Lay out and design the plate that carries all units in a hexagonal control cabinet. Datum: centre, x toward the connection wall. 40 a year, dry hall.

The hood has feet on five sides, all but the one facing x; they lie on a hexagon 420 mm across flats; the plate's edge locates them. Fixed points:
- base below: six M5 screws on a 420 mm circle from 30°, and an M4 earth screw at (160, −134)
- roof posts: radius 135, at ±36° and ±137°, M5 from below; their heads lie in the base's central opening, 400 mm in diameter
- connection panel's foot: M4 at (201, ±105)

Units, length × width / M4 screw span in mm: six drives 150 × 40 / 161, which need air between them; supply 99 × 30 / 110; filter 85 × 55 / 97; terminals 72 × 45 / 84; contactor 56 × 45 / 68; two safety units 99 × 22.5 / 110. A circuit board 76 × 140 has six M3 on 66 × 130. Add two M4 earth points. Units, board and panel are screwed on from above.

Screws from above need threads in the plate itself. I take 6.35 mm 5052-H32 aluminium, which has room for nine turns of M4 thread, is light and conducts for earthing. It is laser cut, then drilled and tapped through a jig.

The hexagon is 417 mm across flats, 1.5 mm inside each of the hood's feet, with corners rounded to 10 mm.

The six drives stand side by side at 50 mm pitch, which leaves 10 mm of air between them. Filter and terminals lie at x = 145, next to the connection wall, so the mains cores stay short. The board goes on the far side, at x = −120. Supply and contactor take the two side corners, and the safety units are turned 30° to follow the slanting edges.

Base and post screws pass through 5.5 mm holes. There are 28 M4 threads and six M3.

The model, in CadQuery:

```python
"""Mounting plate."""

import math
import cadquery as cq

CLEAR = {3: 3.4, 4: 4.5, 5: 5.5, 6: 6.6}
APOTHEM = 222
WALL_FOOT = 12
TRAY_APOTHEM, TRAY_T = APOTHEM - WALL_FOOT - 1.5, 6.35  # its edge locates the walls' feet
POST_R, POST_ANGLES = 135, (36, 137, -137, -36)
TRAY_SCREW_CIRCLE = 420
PANEL_SCREW_X = 201  # the panel's foot has two screws of its own here, and lies under two of the plate's
DRIVE_X = 15
DRIVE_PITCH = 50
DRIVE_HOLES = 161
DRIVES = [(DRIVE_X, DRIVE_PITCH * (i - 2.5)) for i in range(6)]
SUPPLY_AT, SUPPLY_HOLES = (12, -170), 110
FILTER_AT = (145, 66)
FILTER_HOLES = 97
TERMINAL_AT, TERMINAL_HOLES = (145, -62), 84
CONTACTOR_AT, CONTACTOR_HOLES = (0, 174), 68
RELAY_AT, RELAY_HOLES, RELAY_ANGLE = (-110, 141), 110, 30
MONITOR_AT = (RELAY_AT[0], -RELAY_AT[1])  # in the same housing as the relay
CARD_AT = (-120, 0)
CARD_HOLES = (66, 130)
EARTH_AT, BASE_EARTH_AT, STRAP_AT = (122, -132), (160, -134), (-82, -100)
LUGS = [*[(centre, DRIVE_HOLES, 0) for centre in DRIVES], (SUPPLY_AT, SUPPLY_HOLES, 0), (FILTER_AT, FILTER_HOLES, 90), (TERMINAL_AT, TERMINAL_HOLES, 90),
        (CONTACTOR_AT, CONTACTOR_HOLES, 0), (RELAY_AT, RELAY_HOLES, RELAY_ANGLE), (MONITOR_AT, RELAY_HOLES, -RELAY_ANGLE)]  # centre, span, angle
TRAY_M3 = [(CARD_AT[0] + i * CARD_HOLES[0] / 2, CARD_AT[1] + j * CARD_HOLES[1] / 2) for i in (-1, 1) for j in (-1, 0, 1)]


def polar(r, degrees):
    return r * math.cos(math.radians(degrees)), r * math.sin(math.radians(degrees))


def circle_of(d, count=4, start=45, centre=(0, 0)):
    return [(centre[0] + x, centre[1] + y) for x, y in (polar(d / 2, start + 360 * i / count) for i in range(count))]


TRAY_SCREWS = circle_of(TRAY_SCREW_CIRCLE, 6, 30)
TRAY_M4 = [p for centre, span, angle in LUGS for p in circle_of(span, 2, angle, centre)]
POSTS = [polar(POST_R, a) for a in POST_ANGLES]
PANEL_BOLTS = [TRAY_SCREWS[0], TRAY_SCREWS[-1]]
PANEL_SCREWS = [(PANEL_SCREW_X, y) for _, y in PANEL_BOLTS]
TRAY_TAPS = [*TRAY_M4, *PANEL_SCREWS, EARTH_AT, STRAP_AT]


def tray_outline():
    corners = circle_of(2 * TRAY_APOTHEM / math.cos(math.radians(30)), 6, 30)
    return cq.Workplane("XY").polyline(corners).close()


part = tray_outline().extrude(TRAY_T).edges("|Z").fillet(10)
for places, d in ((TRAY_SCREWS + POSTS, CLEAR[5]), ([BASE_EARTH_AT], CLEAR[4]), (TRAY_TAPS, 4), (TRAY_M3, 3)):
    part = part.faces(">Z").workplane(origin=(0, 0, 0)).pushPoints(places).hole(d)

result = part
```
